A heavy glass pane floats on springs inside an oven door. It stands on a fixed support below; this part guides its upper edge.

Datum: top face of the stainless rail that caps the pane's upper edge, at mid-width; depths from the rail's chamber side.
- The rail is 17.7 deep and can be welded to.
- Two shoulder screws, 6 mm in diameter, 30 apart, stand 11 above the datum, square to the pane. Their heads' undersides are at depth 0.
- On each screw a spring of 9 mm outside diameter pushes toward the head with 38 N. With the door latched, its end must bear at depth 4.
- From there the pane must be able to move 2 mm before the heads stop it.
- Glass height varies by ±1 mm, and the glass grows 0.5 mm when hot. Neither may strain it. Sideways it must stay located.
- Up to 200 °C.
- 2,000 a year.

The springs bear at depth 4 and the heads must leave 2 mm of travel, so the plate between them is 2 mm thick. An angle gives that plate a foot to weld to the rail: 50 wide, 19 high, with an 11 mm foot that stays within the rail's depth.

The holes are upright slots, 9 × 6.3. On a 6 mm shoulder that is 1.5 mm up and down, which covers the glass's tolerance and growth, but only 0.15 mm to each side. Round holes would force the difference into the glass.

The two springs push 76 N at about 9 mm above the bend: 76 × 9 over 50 × 2² / 6 is 21 MPa. Stainless 304 keeps ample strength at 200 °C and needs no coating that could burn or chip. It is laser-cut with its slots and folded once.

The model, in build123d:

```python
"""Slotted hanger. The pane stands on the lower hanger; the upper one's slots take the glass's tolerance and its growth.
z = 0 is the rail's top face; y = 0 is the plate's chamber side, at depth 2, and y grows with depth."""

from build123d import *

PANE_H = 335
RAIL_T = 1.5
BEDDING = 1
RAIL_TOP = PANE_H / 2 + BEDDING + RAIL_T
SPRINGS = (30, 362)
SHOULDER_HOLE = 6.3
HANGER_W, HANGER_T, HANGER_FOOT, HANGER_EDGE, HANGER_SLOT = 50, 2, 11, 8, 9
CUT = Mode.SUBTRACT


def bent(points, t, r=None):
    """Section of folded sheet: the points follow one face, the metal lies to their left, r is the inside radius."""
    r = r or t
    line = [Vector(p) for p in points]
    ways = [(b - a).normalized() for a, b in zip(line, line[1:])]
    lefts = [Vector(-way.Y, way.X) for way in ways]
    other = [p + (a + b) * (t / (1 + a.dot(b))) for p, a, b in zip(line, lefts[:1] + lefts, lefts + lefts[-1:])]
    with BuildSketch() as section:
        Polygon(*line, *other[::-1], align=None)
        for k in range(1, len(line) - 1):
            outer, inner = (line[k], other[k]) if ways[k - 1].cross(ways[k]).Z > 0 else (other[k], line[k])
            fillet(section.vertices().sort_by_distance(outer)[0], r + t)
            fillet(section.vertices().sort_by_distance(inner)[0], r)
    return section.sketch


slot = HANGER_SLOT

holes = SPRINGS[1] / 2 - RAIL_TOP
with BuildPart() as hanger:
    extrude(Plane.YZ * bent([(0, holes + HANGER_EDGE), (0, 0), (HANGER_FOOT, 0)], HANGER_T), HANGER_W / 2, both=True)
    with BuildSketch(Plane.XZ):
        with Locations((0, holes)), GridLocations(SPRINGS[0], 0, 2, 1):
            SlotOverall(slot, SHOULDER_HOLE, rotation=90) if slot else Circle(SHOULDER_HOLE / 2)
    extrude(amount=-HANGER_T, mode=CUT)

result = hanger.part
```
